A heat sealer's hot upper jaw hangs from a holder under the crossbeam. Design the holder. Datum: middle of its underside, z up, in mm.

Two mica pads, 20 x 30, bear on the underside at x ±58 and bring up 853 N from the seam. Four shoulder screws from the jaw pass at x ±58, y ±7.5. Their 5 mm shoulders end at z 7, under heads 9 wide and 4 high. Below each head sit disc springs, 10 wide and 2.8 high, pressing with about 140 N. Heat shifts these screws up to 0.3 along x.

Dowels of 4 mm at x -23.5, 80 locate jaw, holder and beam. The beam lies flat on top; its M6 screws come down at x 0, ±47, ±94 and reach 9.5 deep. Jack screws, M12, push at x ±70.5.

Room: x ±104, y ±19. 300 a year, used indoors.

The shoulder screws' heads reach z 11 and must stay below the beam, so the plate is 12 mm thick. That also gives the beam's M6 screws 9.5 mm of thread. At 206 x 36 mm it fits the room and carries both pads fully.

The springs need a floor at 7 - 2.8 = 4.2 mm, so the counterbores are 7.8 mm deep. They are 11 mm wide for 10 mm springs, and the holes below are 6 mm for 5 mm shoulders. Both leave 0.5 mm all round, more than the 0.3 mm that the hot jaw moves its screws. The jack screws land on solid metal, 3 mm clear of the counterbores.

The dowel holes are 3.98 mm, a press fit, so the dowels stay in the holder when jaw or beam comes off.

It is sawn from bright flat S235, milled, ground parallel so that it doesn't tilt the jaw, and blackened.

The part in CadQuery (millimetres):

```python
"""Upper holder."""

import cadquery as cq

SIDES = (-1, 1)
DISC_SPRING_H = 0.56
DISCS = 5
CORNER = 1
JAW_L = 206
MICA_T = 3
UPPER_PLIES = 3
UPPER_MICA_T = UPPER_PLIES * MICA_T
UPPER_HOLDER_W, UPPER_HOLDER_T = 36, 12
JAW_SCREW_X, JAW_SCREW_Y = 58, 7.5  # where an evenly loaded bar on two supports bends least
JAW_SPOTS = [(i * JAW_SCREW_X, j * JAW_SCREW_Y) for i in SIDES for j in SIDES]
UPPER_SHOULDER = 16
UPPER_SINK = UPPER_HOLDER_T + UPPER_MICA_T + DISCS * DISC_SPRING_H - UPPER_SHOULDER
GROWTH_HOLE, GROWTH_BORE = 6, 11  # the hot jaws grow, and take their sprung screws with them
DOWEL_TIGHT = 3.98
DOWEL_SPOTS = [(-23.5, 0), (80, 0)]
PULL_XS = (-94, -47, 0, 47, 94)

holder = (
    cq.Workplane("XY")
    .box(JAW_L, UPPER_HOLDER_W, UPPER_HOLDER_T, centered=(True, True, False))
    .edges("|Z")
    .chamfer(CORNER)
    .faces(">Z")
    .workplane(origin=(0, 0, 0))
    .pushPoints([(x, 0) for x in PULL_XS])
    .hole(6)
    .faces(">Z")
    .workplane(origin=(0, 0, 0))
    .pushPoints(JAW_SPOTS)
    .cboreHole(GROWTH_HOLE, GROWTH_BORE, UPPER_SINK)
    .faces(">Z")
    .workplane(origin=(0, 0, 0))
    .pushPoints(DOWEL_SPOTS)
    .hole(DOWEL_TIGHT)
)

result = holder
```
